The robot's laptop rides on a tray above the rear hull. Place the datum at the laptop's centre, x along the robot and y across it.

The laptop is 242 mm along x and 336 mm along y, and lies on a 3 mm pad. The data ports in its -y face begin 14 mm above its underside; a round jack there, which is not used, begins at 5 mm. Five more leads plug into its -x end, 17 mm above its underside, between y -24 and +80. Two 20 mm straps, at y -68 and +95, run along x round tray and laptop together. The tray stands on four pillars with M4 threads at x ±107, y ±150.

Laptop, radio and extra load come to 8 kg. The robot tilts to 35 degrees on stairs and is shaken by rubble, with dust and drips. Ten trays a year.

The straps hold the laptop along x and downward; sideways the tray must hold it. I bend one piece of 2 mm 5052, 262 x 360 mm, with a lip along each side.

The lips stand 12 mm high in all. Above sheet and pad they cover the laptop's lowest 7 mm and stay 7 mm below its data ports; only the unused jack is partly hidden. Each lip stands 10 mm off the laptop, which could slide that far against only the friction of straps and pad. I therefore glue a strip of closed-cell polyethylene foam, 10 x 10 mm, along the inside of each lip to fill the gap. At 35 degrees the 8 kg push sideways with 45 N, or 0.03 MPa on the 7 mm of foam beside the laptop. I choose a grade that bears at least 0.05 MPa when squeezed by a quarter, so it gives less than 2.5 mm. The -y strip is left out for 20 mm, centred at x +45, where the clip for the antenna's lead grips the lip. The two ends stay flat, so the straps pass round them.

Six windows of 80 x 78 mm take out about 0.2 kg. Across the middle row 102 mm of metal is left; 78 N spread over the 300 mm between pillars bends it to 43 MPa.

The bare sheet would sag about 6 mm under that load. The laptop itself is stiff and reaches past the pillars, so it bridges them. Heavy extra load should therefore lie on the laptop, not under it.

CAD program (CadQuery, mm):

```python
"""Tray. The origin lies 217 mm ahead of the laptop's centre, at the sheet's underside; x points to the rear, z up."""

import cadquery as cq

CLEAR = {2: 2.4, 3: 3.4, 4: 4.5, 5: 5.5, 6: 6.6, 8: 9, 10: 10.5}
TRAY_X = (86, 348)
TRAY_Y = 180
TRAY_T = 2
TRAY_LIP = 12
TRAY_POSTS = [(x, y) for x in (110, 324) for y in (-150, 150)]
LAPTOP_X = 217

# Foam strips of 10 x 10 mm, glued inside the lips, hold the laptop sideways
SHEET_R = 2
TRAY_WINDOW = (80, 78)

length = TRAY_X[1] - TRAY_X[0]

inside = (
    cq.Workplane("XY", origin=(TRAY_X[0], 0, TRAY_T))
    .box(length, 2 * (TRAY_Y - TRAY_T), TRAY_LIP, centered=(False, True, False))
    .faces("<Z")
    .edges("|X")
    .fillet(SHEET_R)
)

posts = cq.Workplane("XY").pushPoints(TRAY_POSTS).circle(CLEAR[4] / 2).extrude(TRAY_T)

windows = (
    cq.Workplane("XY", origin=(LAPTOP_X, 0, 0))
    .rarray(TRAY_WINDOW[0] + 20, TRAY_WINDOW[1] + 20, 2, 3)
    .box(*TRAY_WINDOW, TRAY_T, centered=(True, True, False))
    .edges("|Z")
    .fillet(12)
)

tray = (
    cq.Workplane("XY", origin=(TRAY_X[0], 0, 0))
    .box(length, 2 * TRAY_Y, TRAY_LIP, centered=(False, True, False))
    .faces("<Z")
    .edges("|X")
    .fillet(SHEET_R + TRAY_T)
    .cut(inside)
    .cut(posts)
    .cut(windows)
)

result = tray
```
